A sheet-storage drawer is driven by a small worm gearmotor whose hollow shaft sits on the drawer's cross axle. Something must stop the motor's case from turning, and that is your part.

From the axle's centre, the drawer's rear joist begins 85 mm behind. It is an 80 mm high steel tube, level with the axle, with a flat of 64 mm on its face. The motor's case is 76 mm wide and 38 high above the axle. On its side are a pilot just under 45 mm in diameter and four M6 threads, 27 mm either way from the centre. Sheets lie 40 mm above the axle, so stay below them.

Peak torque is 36 N m, in both directions. The axle may run slightly out of line. We need 150 a year.

The torque lies in the plane of the case's side, so a plate in that plane, welded edge-on to the joist, resists it with its full width. At the weld it is 56 mm wide, which fits the joist's flat. There 36 N m makes about 11 MPa in 6 mm S235.

Across its thickness the same plate is limber, so it gives a little if the axle runs out of line.

Toward the motor it widens to 76 mm, like the case. Its top is 38 mm above the axle, 2 mm below the sheets. A 45 mm hole centres the motor on its pilot, and four 6.6 mm holes take M6 screws. All of it is one laser cut, with no bend.

The part in build123d (millimetres):

```python
"""Torque plate, drawn lying flat: z runs along the axle, y is up in the drawer, and the joist lies toward -x.
The origin is on the axle's centre line, in the face that meets the motor."""

from build123d import *

UP = Vector(0, 0, 1)
ORIGIN = Vector(0, 0, 0)


def grid(xs, ys, zs):
    """Every point with one of these x, y and z; a single number stands for itself."""
    xs, ys, zs = (v if hasattr(v, "__iter__") else [v] for v in (xs, ys, zs))
    return [Vector(x, y, z) for x in xs for y in ys for z in zs]


def pair(half, middle=0):
    return middle - half, middle + half


def mirrored(half):
    """A symmetrical outline from one half of it."""
    return half + [(-x, *rest) for x, *rest in half[::-1]]


CLEAR = {4: 4.5, 5: 5.5, 6: 6.6, 8: 9, 10: 11, 12: 13.5, 16: 18}  # ISO 273 medium, except M16, which is 17.5 there
DRAWER_D = 1530
DRAWER_H = 80
JOIST_TUBE = (DRAWER_H, 60, 4)
AXLE_X = (250, 1385)
WORM_CASE = (76, 56, 95)
WORM_PILOT = (45, 4)
WORM_SCREWS = grid(pair(27), pair(27), 0)
TORQUE_PLATE_T = 6
TORQUE_PLATE_ROOT = 56


def facing(point, way, x_dir=None):
    """The place at a point whose z axis looks that way."""
    return Plane(origin=point, x_dir=x_dir, z_dir=way).location


def boss(points, way, d, length, mode=Mode.ADD):
    with Locations(*[facing(p, way) for p in points]):
        Cylinder(d / 2, length, align=(Align.CENTER, Align.CENTER, Align.MIN), mode=mode)


def drill(points, way, d, depth):
    boss(points, way, d, depth, Mode.SUBTRACT)


def outline(corners):
    """A polygon; a corner (x, y, r) is rounded."""
    with BuildSketch() as sketch:
        with BuildLine():
            Polyline(*[c[:2] for c in corners], close=True)
        make_face()
        for radius in {c[2] for c in corners if len(c) > 2}:
            spots = [Vector(c[:2]) for c in corners if c[2:] == (radius,)]
            fillet([v for v in sketch.vertices() if any((Vector(v) - s).length < 0.001 for s in spots)], radius)
    return sketch.sketch


def prism(corners, length, plane=Plane.XY, voids=(), mode=Mode.ADD):
    with BuildSketch(plane) as section:
        add(outline(corners))
        for void in voids:
            add(outline(void), mode=Mode.SUBTRACT)
    extrude(section.sketch, length, dir=plane.z_dir, mode=mode)


half, root = WORM_CASE[0] / 2, AXLE_X[1] + JOIST_TUBE[1] - DRAWER_D
with BuildPart() as plate:
    prism([(x, y, *r) for y, x, *r in mirrored([(TORQUE_PLATE_ROOT / 2, root), (half, -half, 20), (half, half, 8)])][::-1], TORQUE_PLATE_T)
    drill([ORIGIN], UP, WORM_PILOT[0], TORQUE_PLATE_T)
    drill(WORM_SCREWS, UP, CLEAR[6], TORQUE_PLATE_T)

result = plate.part
```
